In a spring-loaded actuator, a moving plate floats on springs between two outer plates. Two of these parts tie the outer plates together and limit the float.

- The outer plates' inner faces are 60 mm apart. Each plate is 6.5 mm thick under the head of an M3 × 16 screw.
- The moving plate is 5 mm thick, centred, and must stop after 7.5 mm each way.
- It has an open notch 3.6 mm wide for this part; beside the notch there is 6.5 mm of room.
- The springs' preload pushes the outer plates apart with 675 N, shared by the two parts.
- Tightening the screws must pull the plates to their distance against the springs, from 9 mm further apart.
- Blows on the stop begin only above 1,800 N in all.
- Ten a year, indoors, without upkeep.

One turned piece does both jobs: its length sets the distance and its shoulders are the stops. I use 303 stainless, which turns easily and needs no plating.

It is 60 mm long and 5.5 mm in diameter, with a neck in the middle. The neck is 5 + 2 × 7.5 = 20 mm long, so the moving plate travels 7.5 mm each way before it meets a shoulder.

The neck is 3.2 mm thick and slips sideways into the 3.6 mm notch; the 5.5 mm ends cannot pass it. At the preload's 338 N a post the neck carries 338 / 8.0 = 42 MPa. The springs push hardest as the moving plate reaches the stop, with 1,800 N on one outer plate. If the posts alone held that, each neck would carry 900 / 8.0 = 112 MPa, still below the 200 MPa or so at which soft 303 yields.

Both ends are tapped M3, 11 mm deep. The 16 mm screw has 9.5 mm left beyond the plate. The two ends share the 9 mm of draw, so each screw starts with about 5 mm in its thread.

The model, in FreeCAD:

```python
"""Spring post."""

import FreeCAD as App
import Part
from FreeCAD import Vector

SPRING_STOP = 7.5
NUT_PLATE_Z = -100
WEB_T = 5
SPRING_FITTED = 27.5
UPPER_PLATE_Z, LOWER_PLATE_Z = NUT_PLATE_Z + SPRING_FITTED, NUT_PLATE_Z - WEB_T - SPRING_FITTED
POST_D = 5.5
POST_NECK = 3.2
POST_THREAD = 11
POST_L = UPPER_PLATE_Z - LOWER_PLATE_Z
COARSE = {1.6: 0.35, 2: 0.4, 3: 0.5, 4: 0.7, 5: 0.8, 6: 1}
UP = Vector(0, 0, 1)
DOWN = Vector(0, 0, -1)


def tapped(size, depth, place, direction):
    """A blind tapped hole from a place, with the drilled length under the thread."""
    thread = Part.makeCylinder(size / 2, depth, place, direction)
    drilled = Part.makeCylinder((size - COARSE[size]) / 2, depth + 2 * COARSE[size], place, direction)
    return thread.fuse(drilled)


POST_END = (POST_L - WEB_T) / 2 - SPRING_STOP

lower_end = Part.makeCylinder(POST_D / 2, POST_END)
neck = Part.makeCylinder(POST_NECK / 2, POST_L - 2 * POST_END, Vector(0, 0, POST_END))
upper_end = Part.makeCylinder(POST_D / 2, POST_END, Vector(0, 0, POST_L - POST_END))

post = lower_end.multiFuse([neck, upper_end]).removeSplitter()
post = post.cut(tapped(3, POST_THREAD, Vector(0, 0, 0), UP))
post = post.cut(tapped(3, POST_THREAD, Vector(0, 0, POST_L), DOWN))

result = post
Part.show(result)
```
